- Holds an infrared distance sensor that looks squarely sideways at a maize row.
- It mounts on a 20 mm wide upright profile with a 6 mm slot, 6.1 mm deep. M4 slot nuts fit anywhere along it, and users shift the sensor's height by hand.
- Sensor: ears 44.5 mm across, with two M3 holes 37 mm apart, level; body 29.5 x 13 mm and 13.5 mm deep. A plug 10 mm wide reaches 11.5 mm below its centre.
- Room from the sensor's centre: 14 mm upward; downward 35 mm on the profile and 29 mm beside it.
- The aim must not twist when a stalk pushes with 50 N.
- Rain and dew drip from above.
- Four a year.

The aim must hold with one screw, so that height is quick to change. A single M4 screw sits 20 mm below the sensor's centre, clear of its plug. Below the screw a tongue 5.8 mm wide is bent back 5.7 mm into the 6 mm slot. A stalk then can't turn the bracket beyond the tongue's 0.2 mm of play. At worst it pushes along the row at the top edge, 32 mm above the screw, and 50 N there puts about 173 N on the tongue.

The top is bent outward as a visor. It reaches 17 mm from the profile, 2 mm past the lens, and sheds drips. The plate is 46 mm wide, enough for the ears.

I cut and bend it from 1.5 mm 5052-H32. A 50 N push at the top edge, 32 mm above the screw, gives roughly 100 MPa beside the screw's hole, about half of yield. The lower corners are rounded to 10 mm.

The part in FreeCAD (millimetres):

```python
"""Side bracket. The origin lies on the profile's face, behind the sensor's centre; y points up and z outward."""

import math

import FreeCAD as App
import Part
from FreeCAD import Vector

CLEAR = {3: 3.4, 4: 4.5}  # ISO 273 clearance holes
SHEET = 1.5
RANGER_EARS = 37
VISOR_W, VISOR_UP, VISOR_DOWN, VISOR_OUT, VISOR_SCREW = 46, 12, 27, 17, 20  # side ranger's bracket
TONGUE_W = 5.8
TONGUE_L = 5.7


def bent_sheet(middle, thickness, width):
    """Sheet with one square bend along its middle line (y, z), with an inner radius of one thickness."""
    start, corner, end = [Vector(-width / 2, y, z) for y, z in middle]
    u, v = start - corner, end - corner
    length_u, length_v = u.Length, v.Length
    u.normalize()
    v.normalize()
    half, radius = thickness / 2, 1.5 * thickness

    def at(a, b):
        return corner + u * a + v * b

    def bend(offset):
        """Middle point of the bend's arc, offset outward from the middle line."""
        a = radius - (radius + offset) / math.sqrt(2)
        return at(a, a)

    wire = Part.Wire([
        Part.LineSegment(at(length_u, -half), at(radius, -half)).toShape(),
        Part.Arc(at(radius, -half), bend(half), at(-half, radius)).toShape(),
        Part.LineSegment(at(-half, radius), at(-half, length_v)).toShape(),
        Part.LineSegment(at(-half, length_v), at(half, length_v)).toShape(),
        Part.LineSegment(at(half, length_v), at(half, radius)).toShape(),
        Part.Arc(at(half, radius), bend(-half), at(radius, half)).toShape(),
        Part.LineSegment(at(radius, half), at(length_u, half)).toShape(),
        Part.LineSegment(at(length_u, half), at(length_u, -half)).toShape(),
    ])
    return Part.Face(wire).extrude(Vector(width, 0, 0))


def punch(shape, diameter, places):
    """Cuts round holes through the sheet that lies on the XY plane."""
    for x, y in places:
        shape = shape.cut(Part.makeCylinder(diameter / 2, 3 * SHEET, Vector(x, y, -SHEET)))
    return shape


RANGER_SCREWS = [(s * RANGER_EARS / 2, 0) for s in (-1, 1)]

top, tongue = VISOR_UP - SHEET / 2, -VISOR_DOWN - 1.5 * SHEET
bracket = bent_sheet([(-VISOR_DOWN, SHEET / 2), (top, SHEET / 2), (top, VISOR_OUT)], SHEET, VISOR_W)

# corners across the sheet's thickness, at its lower and outer ends
lower = [e for e in bracket.Edges if abs(e.Length - SHEET) < 0.01 and abs(e.CenterOfMass.y + VISOR_DOWN) < 0.01]
bracket = bracket.makeFillet(10, lower)
outer = [e for e in bracket.Edges if abs(e.Length - SHEET) < 0.01 and abs(e.CenterOfMass.z - VISOR_OUT) < 0.01]
bracket = bracket.makeFillet(2, outer)

bracket = bracket.fuse(
    bent_sheet([(-VISOR_DOWN + 1, SHEET / 2), (tongue, SHEET / 2), (tongue, -TONGUE_L)], SHEET, TONGUE_W)
).removeSplitter()
bracket = punch(bracket, CLEAR[3], RANGER_SCREWS)
bracket = punch(bracket, CLEAR[4], [(0, -VISOR_SCREW)])

result = bracket
Part.show(result)
```
